Spray must not get in where the belly cover of a washing drone laps behind the body's side plates. Design the seal for one side; it must fit left and right, which makes 200 a year.

In the airframe's x (forward) and height z, the plate's edge runs from (-146, 327) to (104, 327), on to (156, 353), and then straight up. The joint ends at z = 448. The rear edge is closed by another cover. The belly's lap is a flat band 10 mm wide inside that edge, with small ears at the screws.

The gap between lap and plate is 0.8 mm, set by the heads of threaded inserts, 8 mm across, at (-138, 333), (60, 333) and (147, 385). The lap is thin formed plastic, so it can't be pressed hard. The cover comes off for repairs.

The thin lap rules out anything firm, since a stiff gasket would bow it between the screws. I take soft closed-cell foam, 1 mm thick. In the 0.8 mm gap it is squeezed by a fifth, enough to touch everywhere with little force.

The strip is 6 mm wide and follows the plate's edge, so water is stopped at the outside and doesn't sit in the joint. It stays within the 10 mm lap. It has no leg along the rear edge and stops square at z = 448.

Round each insert I cut away an 8.5 mm circle. Foam caught under a head would open the gap. At the two lower screws this leaves only 1.75 mm of foam outside the head, the narrowest place in the seal.

Cut flat by laser, it can be turned over for the other side, and it's glued to the belly so that it comes off with it.

The model, in OpenSCAD:

```openscad
// Belly seal, drawn flat: x is the airframe's x, y is its height z, and the foam's thickness runs along z.

$fn = 96;

PLATE_REAR = -146;
PLATE_FRONT = 156;
PLATE_LOW = 327;
PLATE_TOP = 599;
PLATE_OUTLINE = [[PLATE_REAR, PLATE_LOW], [104, PLATE_LOW], [PLATE_FRONT, 353], [PLATE_FRONT, 575], [68, PLATE_TOP], [PLATE_REAR, PLATE_TOP]];
SHELL_SEAL = [6, 1];  // the foam's width, and its thickness before it is squeezed
GASKET_T = 2;
BELLY_SCREWS = [[-138, 333], [60, 333], [147, 385]];
FRONT = [380, 440, 472, 59];
YOKE_H = 44;
RIVET_HEAD = [8, 0.8];

CHIN_Z = FRONT[2] - YOKE_H / 2 - GASKET_T;
BELLY_ENDS = [[PLATE_REAR, 280], [PLATE_REAR, CHIN_Z], [300, CHIN_Z], [300, 700], [-300, 700], [-300, 280]];

module holes(d, centres) {
    for (c = centres)
        translate(c) circle(d = d);
}

// The side plate's outline, drawn in by inset and left open to the rear.
module inside_plate(inset) {
    offset(delta = -inset)
        polygon([for (p = PLATE_OUTLINE) [p[0] > PLATE_REAR ? p[0] : -300, p[1]]]);
}

module seal(ends, screws) {
    linear_extrude(height = SHELL_SEAL[1])
        difference() {
            polygon(PLATE_OUTLINE);
            inside_plate(SHELL_SEAL[0]);
            polygon(ends);
            holes(RIVET_HEAD[0] + 0.5, screws);
        }
}

seal(BELLY_ENDS, BELLY_SCREWS);
```
